- Leads nitrogen, up to 10 l/min, from a loader's steel disc through a quartz door into the mouth of a hot process tube.
- Datum: the tube's axis, z up, x outward from the furnace's face.
- Supply: a grip-ring fitting for tube 5 outside, on the disc at z = -112; the socket ends at x = 13.5.
- Door: 8 thick, normally from x = -120 to -112. It slides along the lance, 6 inward and 2 outward. Its hole is 6 across, at z = -66.
- Process tube: bore 180 at the smallest, mouth at x = -120. The gas should leave inside it.
- A square paddle shank, underside at z = -42, runs beside the lance and moves with it.
- Nothing may shed metal near the wafers.
- 48 a year.

Heat and purity leave quartz: a stainless tube would scale at the mouth and carry metal to the wafers. I take tube 5 × 1 mm. Its 3 mm bore passes 10 l/min at about 24 m/s.

A straight lance at the fitting's height would miss the bore, whose radius is only 90 mm. So the tube is cranked in the flame: 46 mm up over 46 mm of length, with two 45° bends of 15 mm radius, then annealed.

At z = -66 it runs midway, 21.5 mm from both the shank and the tube's wall. The inner leg is straight from about x = -82 to -145. The door stays between x = -126 and -110 at all times, so it always slides on straight tube, with 0.5 mm of play all round. The tip ends 25 mm inside the mouth, and still stands 19 mm beyond the door when that is fully forward.

The part in build123d (millimetres):

```python
"""Purge lance."""

from functools import cache
from build123d import *

CUT = Mode.SUBTRACT
MOUTH_X = -120
DISC_X = (2.5, 5.5)
PURGE_PORT = (0, -112)
LANCE_D = 5
LANCE_WALL = 1
LANCE_BEND = 15
LANCE_SOCKET = 8
LANCE_Z = -66
LANCE_WAY = [(DISC_X[1] + LANCE_SOCKET, *PURGE_PORT), (-30, *PURGE_PORT), (-76, 0, LANCE_Z), (MOUTH_X - 25, 0, LANCE_Z)]


def pipe(points, d, wall, radius):
    """A tube bent through the points."""
    with BuildLine() as path:
        FilletPolyline(*points, radius=radius)
    with BuildSketch(Plane(points[0], z_dir=Vector(points[1]) - Vector(points[0]))) as section:
        Circle(d / 2)
        Circle(d / 2 - wall, mode=CUT)
    sweep(section.sketch, path.wire())


@cache
def make_purge_lance():
    """Blows nitrogen along the paddle as it travels, and into the tube's mouth when the door, which slides on it, is shut."""
    with BuildPart() as part:
        pipe(LANCE_WAY, LANCE_D, LANCE_WALL, LANCE_BEND)
    return part.part


result = make_purge_lance()
```
